A metal diaphragm valve for process gases needs a ring to close on. The gas comes up through the ring and must stop when the diaphragm is pressed down.

Requirements:
- It stands in a recess 6.5 mm across and 2 mm deep in a steel valve body. The gas bore below is up to 4.4 mm wide.
- The recess's upper edge can be punched inward to 5.9 mm. The displaced lip reaches 0.5 mm down.
- The sealing face must stand 3.5 mm above the recess's bottom, within 0.02 mm, because this height sets the valve's stroke.
- A crowned button presses the diaphragm on it with up to 195 N. With 10 bar in the valve, an estimated 79 N is left, or 34 N if the actuator's friction resists fully.
- It meets oxygen, CF4 and nitrogen, from vacuum to 10 bar. No lubricant or adhesive may touch the gas.
- Yearly need: 9,000.

Without lubricant, the ring itself must yield enough to seal against bare metal. PCTFE does that and stands up to oxygen and CF4. I turn it from rod.

The bore is 4.4 mm, as wide as the widest passage below. The flat land runs from there to 5.4 mm, an area of 7.7 mm². At 195 N its mean pressure is 195 / 7.7 = 25 MPa. With the estimated 79 N it is still 10 MPa, ten times the gas pressure, and with 34 N it is 4.4 MPa.

The foot is 6.56 mm across for a 6.5 mm recess, so it goes in with slight interference and gas can't easily pass round it. A taper at the bottom starts it straight. Above the foot, a sloping shoulder falls from 2.0 to 1.5 mm height. The punched lip lands there and holds the ring down without glue. The 5.9 mm nose rises through the lip to the sealing height of 3.5 mm.

CAD program (FreeCAD, mm):

```python
"""Valve seat."""

import FreeCAD as App
import Part
from FreeCAD import Vector

LEDGE = -9
FLOOR = -10.5
SEAT_D, SEAT_LAND, SEAT_H, THROAT, TIGHT = 6.5, 5.4, 3.5, 4.4, 0.06
LIP_D = 5.9
LIP_H = 0.5


def outline(*points):
    """Half section of a turned piece, from (diameter, z)."""
    corners = [Vector(d / 2, 0, z) for d, z in points]
    return Part.Face(Part.makePolygon(corners + corners[:1]))


def seat(bore, *nose):
    top = SEAT_H + FLOOR - LEDGE
    edge = [(LIP_D, top), *nose]
    half = outline(
        (bore, 0),
        (SEAT_D - 0.3, 0),
        (SEAT_D + TIGHT, 0.3),
        (SEAT_D + TIGHT, top - LIP_H),
        *edge,
        (bore, edge[-1][1]),
    )
    return half.revolve(Vector(0, 0, 0), Vector(0, 0, 1), 360)


result = seat(THROAT, (LIP_D, SEAT_H - 0.2), (SEAT_LAND, SEAT_H))
Part.show(result)
```
